Under each motor of a small quadcopter sits a springy metal strip that is both landing leg and charging contact. Please design the block that joins it to the arm.

The origin is on the motor's axis at the arm's underside, x along the arm, z up. Two metal sleeves, 5 mm in diameter, stick out 1.5 mm below the arm at x = ±9.5. The motor's screws close on their ends with flanges 6.9 mm across; the heads are 1.65 mm high in all.

The strip is 12 mm wide, runs along y, and should lie 4 to 6 mm below the arm. It has holes for M2 x 4 screws at y = ±4 and is removed now and then. The strip and its screws are live, at up to 12.6 V. The arm and the motor screws are bare or thinly coated metal, so leave at least 1.5 mm between strip and motor screws.

A hard landing can put 16 N on one foot. Forty a year.

The block has to insulate as well as carry load, so it is nylon. PA12 powder printing suits forty a year and gives the blind holes directly.

Two ears, 1.5 mm thick, fit over the sleeves and end flush with them. The screw flanges then clamp metal on metal and trap the ears, so the motor's screws do not loosen as nylon creeps.

The middle is a block of 12 by 18 mm, 5 mm deep. At that depth the strip stays 1.85 mm below the motor screws' heads. The 16 N landing load presses it with less than 0.1 MPa. Its sides are relieved around the flanges.

Because the strip comes off for service, its screws go into heat-set M2 inserts in 3 mm holes at y = ±4. The holes are 4.2 mm deep. That clears the screw ends and leaves a 0.8 mm nylon floor between live metal and the arm.

The model, in CadQuery:

```python
"""Foot."""

import cadquery as cq

MOTOR_SLEEVE_D = 5
GLUE_PLAY = 0.2
MOTOR_HOLES = 19
LEAD_IN = 0.3
FOOT_H, FOOT_W, FOOT_EAR_T, FOOT_EAR_W = 5, 18, 1.5, 9
MOTOR_SCREW_FLANGE = (6.9, 0.6)
LOOP_W = 12
LOOP_SCREW_Y = 4
LOOP_INSERT = (3, 3)
LOOP_INSERT_DEPTH = 4.2

motor_points = [(-MOTOR_HOLES / 2, 0), (MOTOR_HOLES / 2, 0)]

ears = cq.Workplane("XY").slot2D(MOTOR_HOLES + FOOT_EAR_W, FOOT_EAR_W).extrude(-FOOT_EAR_T)
block = cq.Workplane("XY").rect(LOOP_W, FOOT_W).extrude(-FOOT_H).edges("|Z").fillet(2)

# room for the screws' flanges
flanges = (
    cq.Workplane("XY", origin=(0, 0, -FOOT_EAR_T))
    .pushPoints(motor_points)
    .circle(MOTOR_SCREW_FLANGE[0] / 2 + 0.4)
    .extrude(-FOOT_H)
)

# blind, so that the floor keeps the live screws from the arm's skin
inserts = (
    cq.Workplane("XY", origin=(0, 0, -FOOT_H))
    .pushPoints([(0, -LOOP_SCREW_Y), (0, LOOP_SCREW_Y)])
    .circle(LOOP_INSERT[0] / 2)
    .extrude(LOOP_INSERT_DEPTH)
)

foot = (
    ears.union(block)
    .pushPoints(motor_points)
    .cskHole(MOTOR_SLEEVE_D + GLUE_PLAY, MOTOR_SLEEVE_D + GLUE_PLAY + 2 * LEAD_IN, 90, depth=FOOT_EAR_T)
    .cut(flanges)
    .cut(inserts)
)

result = foot
```
